The arms of our lathe steady rest swing 30° on fixed axles, slowly and in oil mist. A ring on each side of each hub has to hold the arm in place along its axle, with 0.03 mm of play per side.

Taking the mid-plane as datum, the hub's hardened and ground faces lie at 89.5 mm and the housing walls at 90 mm. Each wall has a seat for the ring, 230.2 mm across and 25 mm deep, with 45 mm of steel behind it that can be reached from outside. The outer face must stay flush, as one side lies on the lathe's bracket. The axle is 109.98 mm across, and the hub's face begins at 131 mm diameter, outside its bearing.

End load is small in use. When the rest lies flat, a complete arm of about 410 kg bears on one ring with 4 kN. Wipers keep most chips and coolant out. Forty rings a year.

What counts here is thickness. The ring is 25.47 mm thick, so it stands 0.47 mm out of its seat and leaves 0.03 mm to the hub. That size is ground last, after turning from cast bronze tube.

CuSn12 suits slow sliding in oil mist on a hardened face. The load is light: 4,000 N over the 131 to 230 mm annulus, less the screw holes, gives 0.15 MPa.

Six M16 threads go right through the ring on a 195 mm circle. The screws come from outside through the housing, so no heads interrupt the running face, and 9.5 mm of bronze is left between thread and rim.

The 230 mm outside locates the ring in its seat. The bore is 110.5 mm, about 0.26 mm clear of the axle all round, so the pivot's load stays off the bronze. Outside and bore have 1 mm chamfers at both ends.

CAD program (build123d, mm):

```python
"""Thrust ring.

Z = 0 is its back, on the seat's floor 115 mm from the mid-plane; the running face is at Z = -25.47, toward the hub.
"""

from build123d import *

X = Vector(1, 0, 0)
Z = Vector(0, 0, 1)
HANG = (Align.CENTER, Align.CENTER, Align.MAX)
PITCH = {6: 1, 8: 1.25, 10: 1.5, 12: 1.75, 16: 2, 20: 2.5, 24: 3, 30: 3.5, 36: 4}
GAP = 180
CHEEK = GAP / 2
ARM_W = 179
EDGE = 1
RING_OD, RING_ID, RING_SEAT = 230, 110.5, 25  # thrust ring
RING_T = RING_SEAT + CHEEK - ARM_W / 2 - 0.03  # ground to set the arm's end play


def polar(radius, angle):
    return X.rotate(Axis.Z, angle) * radius


def holes(at, along, d, depth, **more):
    """A row of like holes."""
    return dict(holes=[Vector(p) for p in at], along=along.normalized(), d=d, depth=depth, **more)


def tapped(at, along, thread, length, depth=None, **more):
    size, pitch = thread if isinstance(thread, tuple) else (thread, PITCH[thread])
    core = round(size - pitch, 1) if size <= 12 else round(2 * (size - pitch)) / 2
    return holes(at, along, core, depth or length + 4 * pitch, tap=size, pitch=pitch, tap_depth=length, **more)


def mouths(row, down=0):
    return [Plane(p + row["along"] * down, z_dir=-row["along"]).location for p in row["holes"]]


def drill(*rows):
    tools = []
    for row in rows:
        steps = [(row["d"], row["depth"]), (row.get("tap"), row.get("tap_depth")), row.get("counterbore", (None, None))]
        with Locations(*mouths(row, -1)):
            tools += [Cylinder(d / 2, depth + 1, align=HANG, mode=Mode.PRIVATE) for d, depth in steps if d]
        if "countersink" in row:
            with Locations(*mouths(row)):
                tools.append(Cone(0, row["countersink"] / 2, row["countersink"] / 2, align=HANG, mode=Mode.PRIVATE))
    add(tools, mode=Mode.SUBTRACT)


def xy(point):
    return point.X, point.Y


def rims(part):
    """The round edges of both ends."""
    levels = part.edges().filter_by(GeomType.CIRCLE).group_by(Axis.Z)
    return levels[0] + levels[-1]


BOLT_CIRCLE = [xy(polar(97.5, 30 + 60 * k)) for k in range(6)]
RING_THREADS = tapped(BOLT_CIRCLE, -Z, 16, RING_T, RING_T)

with BuildPart() as thrust:
    Cylinder(RING_OD / 2, RING_T, align=HANG)
    Hole(RING_ID / 2)
    chamfer(rims(thrust), EDGE)
    drill(RING_THREADS)

result = thrust.part
```
